This is the thumb piece on each of a toy gamepad's two sticks. A stick tilts 9.3 degrees to either side and presses a switch; one stick drives, the other steers.

Heights are from the tilt axis, with the stick upright. The stick is a ball of 8 mm radius with a round stem on top, 4 mm across, that ends at 11.2 mm. A fixed collar surrounds it: its top is at 6.6 mm, its opening is 15.6 mm wide and its top edge 18 mm across.

The stick is fitted from inside the gamepad before your piece goes on. A switch needs 1.6 N at 7.4 mm from the axis, so a thumb pushes sideways with about 1 N. The two directions of tilt should be visible and easy to feel. Two per set, so 200,000 a year.

A thumb wants a broad head, but a head wider than the 15.6 mm opening can't come through from inside. So it is a separate ABS moulding, glued to the stem from the front.

The head is a disc 15.8 mm across, with its underside at 10.6 mm. At full tilt its rim drops to 10.6 x cos 9.3 - 7.9 x sin 9.3 = 9.2 mm, still 2.6 mm above the collar.

A socket of 4.1 mm bore reaches down over the stem for 3.2 mm and leaves 0.05 mm all round for glue. Its skirt has a wall of about 1.2 mm and ends clear of the ball. The roof over the stem is 1.6 mm thick.

Two raised arrowheads, 0.4 mm high, point along the tilt, so a thumb can feel the directions. Stem and socket are both round and don't set the cap's angle, so a jig must hold the arrowheads in line with the tilt until the glue has set. The top edge has a 0.7 mm radius. The mould parts under the rim, where the line is hidden.

The part in build123d (millimetres):

```python
"""Stick cap, as it sits on the upright stick: z = 0 lies 4 mm above the tilt axis, and the stick tilts along x."""

import math
from build123d import *

DRAFT = 0.7


def tan(degrees):
    return math.tan(math.radians(degrees))


def grown(outline, by):
    """The polygon with every side moved outward."""
    turn = math.copysign(1, sum(a[0] * b[1] - a[1] * b[0] for a, b in zip(outline, outline[1:] + outline[:1])))
    corners = []
    for k, corner in enumerate(outline):
        before, here, after = Vector(outline[k - 1]), Vector(corner), Vector(outline[(k + 1) % len(outline)])
        n, m = (way.normalized().cross(Vector(0, 0, turn)) for way in (here - before, after - here))
        moved = here + (n + m) * (by / (1 + n.dot(m)))
        corners.append((moved.X, moved.Y))
    return corners


def drafted(outline, z0, z1, draft=DRAFT, plane=Plane.XY):
    """A prism that has the outline at z0 and narrows toward z1; a negative draft widens it."""
    a, b = ([plane.from_local_coords((u, v, z)) for u, v in points] for points, z in ((outline, z0), (grown(outline, -abs(z1 - z0) * tan(draft)), z1)))
    return Solid(Shell([Face(Wire.make_polygon(corners)) for corners in (a, b, *[(a[k - 1], a[k], b[k], b[k - 1]) for k in range(len(a))])])).fix()


def turned(profile, plane=Plane.XY):
    """A profile (r, z) revolved about the plane's normal."""
    face = Face(Wire.make_polygon([plane.from_local_coords((r, 0, z)) for r, z in profile]))
    return Solid.revolve(face, 360, Axis(plane.origin, plane.z_dir))


def with_mirror(solids):
    return [*solids, *[s.mirror(Plane.YZ) for s in solids]]


with BuildPart() as cap:
    add(turned([(0, 7.2), (2.05, 7.2), (2.05, 4.3), (2.3, 4), (3.2, 4), (3.3, 6.6), (7.9, 6.6), (7.85, 8.8), (0, 8.8)]))
    fillet(cap.edges().group_by(Axis.Z)[-1], 0.7)
    add(with_mirror([drafted([(1, -4), (6, 0), (1, 4)], 9.2, 8.5, -15)]))  # arrows

result = cap.part
```
